Inside a cleaning robot, one plate ties the chassis posts together and carries two water tanks.

Coordinates: x from the centre line, y to the rear.

- M6 post screws: (±149, 2), (±149, 78), (±38, −50), (±180, −105); a post above at (26.5, −160).
- M5 screws: electrics panels (±204, −90) and (±204, 100); lift actuator (±20, −110), which pulls down with up to 600 N.
- Tanks: together x ±224, y −170 to 130, front corners cut 30 mm. They stand 8 mm above the plate, hold up to 25 kg, and must not slide; allow 4 mm of play.
- A battery, 220 mm wide with its front at y −20, lifts out upward. Its cover takes M5 screws at (±122, 0) and (±122, 108).
- A 25 mm drain elbow comes down at (−175, 98) and heads 50° from +x toward the rear.
- Cables and a hose pass at (26.5, −80) and (26.5, −140).
- 300 a year.

Fence and stiffener can be the same feature: a rim folded up round the tanks. Its inner faces stand 4 mm off them. With the 3 mm sheet it is 26 mm high, so it reaches 15 mm up the tanks' feet.

The actuator gives the worst load. Even if only the posts at x ±180 carried it, 600 N × 360 / 4 is 54,000 N mm. The strip ahead of the battery, with its front rim, has about 590 mm³: some 90 MPa, half the yield of 5052-H32. That alloy also folds at a radius of one thickness.

The battery bay is 228 mm wide and open to the rear, which leaves 4 mm on each side. A notch runs from the drain elbow out through the rear edge, so the tank lifts out with its elbow on. The rims stop short of the cut front corners, so each is one straight bend. Four clinch nuts take the cover's screws, since no hand reaches underneath.

The part in OpenSCAD (millimetres):

```openscad
// Deck. Carries the tanks inside its rims, and ties the posts' upper ends.

$fn = 96;

SIDES = [1, -1];  // left, right
CLEAR_5 = 5.5;  // ISO 273 medium
CLEAR_6 = 6.6;
CLINCH_HOLE_5 = 6.4;  // for self-clinching nuts
HALF = 300;
DECK_T = 3;
DECK_RIM = 26;
DECK_CORNER = 30;
BAY_X = 114;  // the battery lifts out through the deck
BAY_Y = -24;
COVER_SCREW_X = 122;
COVER_SCREW_YS = [0, 108];
FRAME_POST_X = 180;
FRAME_POST_Y = -105;
TALL_POST_YS = [-160, 120];
PANEL_X = 219;
PANEL_Y = 5;
PANEL_FLANGE = 25;
PANEL_SCREWS = 95;
LOOM_Y = -80;
LOOM_HOLE = 16;
WHEEL_Y = 40;
GUIDE_X = 149;
GUIDE_PITCH = 76;
LIFT_Y = -50;
ACTUATOR_Y = -110;
CLEVIS_SCREWS = 20;
TANK_FRONT = -170;
TANK_REAR = 130;
TANK_PLAY = 4;
TANK_FOOT = [224, 30, 20];
SPLIT_X = 26.5;
DECK_X = TANK_FOOT[0] + TANK_PLAY;
DECK_FRONT = TANK_FRONT - TANK_PLAY;
DECK_REAR = TANK_REAR + TANK_PLAY;
SPILL_YS = [-94, -140, -147];
DRAIN_AT = [-175, 98];
DRAIN_HEADING = 50;
DRAIN_D = 25;
DRAIN_TAIL = 32;

// Each point and its twin on the right side.
function both(points) = [for (p = points, s = SIDES) [s * p[0], p[1]]];

// A whole outline from its left half.
function mirrored(half) = concat(half, [for (i = [len(half) - 1 : -1 : 0]) [-half[i][0], half[i][1]]]);

// Points on an arc from angle a to angle b.
function arc(centre, r, a, b, steps = 24) =
    [for (i = [0 : steps]) let (t = a + (b - a) * i / steps) centre + r * [cos(t), sin(t)]];

// Round holes, as a cutter for a sketch.
module holes(d, points) {
    for (p = points) translate(p) circle(d = d);
}

// The section of a strip folded upward, whose middle turns at the origin.
module fold(height, thick, radius) {
    centre = [-1, 1] * (radius + thick / 2);
    polygon(concat(
        [[-2 * thick, -thick / 2]],
        arc(centre, radius + thick, 270, 360),
        [[thick / 2, height], [-thick / 2, height]],
        arc(centre, radius, 360, 270),
        [[-2 * thick, thick / 2]]
    ));
}

// A flange on the edge a to b of a sheet that lies to its left. Edge and z are on the sheet's middle; it is bent at one thickness.
module flange(a, b, z, height, thick) {
    along = b - a;
    translate([b[0], b[1], z])
        rotate([90, 0, atan2(along[1], along[0]) - 90])
            linear_extrude(norm(along))
                fold(height, thick, thick);
}

WHEEL_GUIDES = [for (s = SIDES, e = SIDES) [s * GUIDE_X, WHEEL_Y + e * GUIDE_PITCH / 2]];
LIFT_GUIDES = both([[GUIDE_PITCH / 2, LIFT_Y]]);
FRAME_POSTS = both([[FRAME_POST_X, FRAME_POST_Y]]);
GUIDES = concat(WHEEL_GUIDES, LIFT_GUIDES);
POSTS = concat(GUIDES, FRAME_POSTS);
TALL_POSTS = [for (y = TALL_POST_YS) [SPLIT_X, y]];
LOOM_HOLES = [[SPLIT_X, LOOM_Y], [SPLIT_X, SPILL_YS[1]]];  // for the lid's leads, and the spill hose
COVER_HOLES = both([for (y = COVER_SCREW_YS) [COVER_SCREW_X, y]]);
PANEL_TOP_HOLES = both([for (k = SIDES) [PANEL_X - PANEL_FLANGE * 0.6, PANEL_Y + k * PANEL_SCREWS]]);
CLEVIS_HOLES = both([[CLEVIS_SCREWS, ACTUATOR_Y]]);

// An opening toward the rear, as a cutter for a sketch.
module bay(half, front) {
    translate([-half, front]) square([2 * half, HALF]);
}

x = DECK_X + DECK_T / 2;
front = DECK_FRONT - DECK_T / 2;
rear = DECK_REAR + DECK_T / 2;
back = 1.5 * DECK_T;
rim = DECK_RIM - DECK_T / 2;
corner = DECK_CORNER + 8;

module sheet() {
    difference() {
        polygon(mirrored([
            [x - back - DECK_CORNER, front + back],
            [x - back, front + back + DECK_CORNER],
            [x - back, rear - back]
        ]));
        bay(BAY_X, BAY_Y);
        holes(DRAIN_D + 17, [DRAIN_AT]);  // the drain's elbow comes down through this notch
        translate(DRAIN_AT) rotate(DRAIN_HEADING)
            translate([0, -(DRAIN_D + 5) / 2]) square([3 * DRAIN_TAIL, DRAIN_D + 5]);
        holes(CLEAR_6, concat(POSTS, [TALL_POSTS[0]]));
        holes(CLEAR_5, concat(PANEL_TOP_HOLES, CLEVIS_HOLES));
        holes(CLINCH_HOLE_5, COVER_HOLES);
        holes(LOOM_HOLE, LOOM_HOLES);
    }
}

module deck() {
    linear_extrude(DECK_T) sheet();
    flange([corner - x, front], [x - corner, front], DECK_T / 2, rim, DECK_T);
    for (s = SIDES) {
        inner = s > 0 ? BAY_X : -DRAIN_AT[0];
        mirror([s > 0 ? 0 : 1, 0, 0]) {
            flange([x, front + corner], [x, rear - 8], DECK_T / 2, rim, DECK_T);
            flange([x - 8, rear], [inner, rear], DECK_T / 2, rim, DECK_T);
        }
    }
}

deck();
```
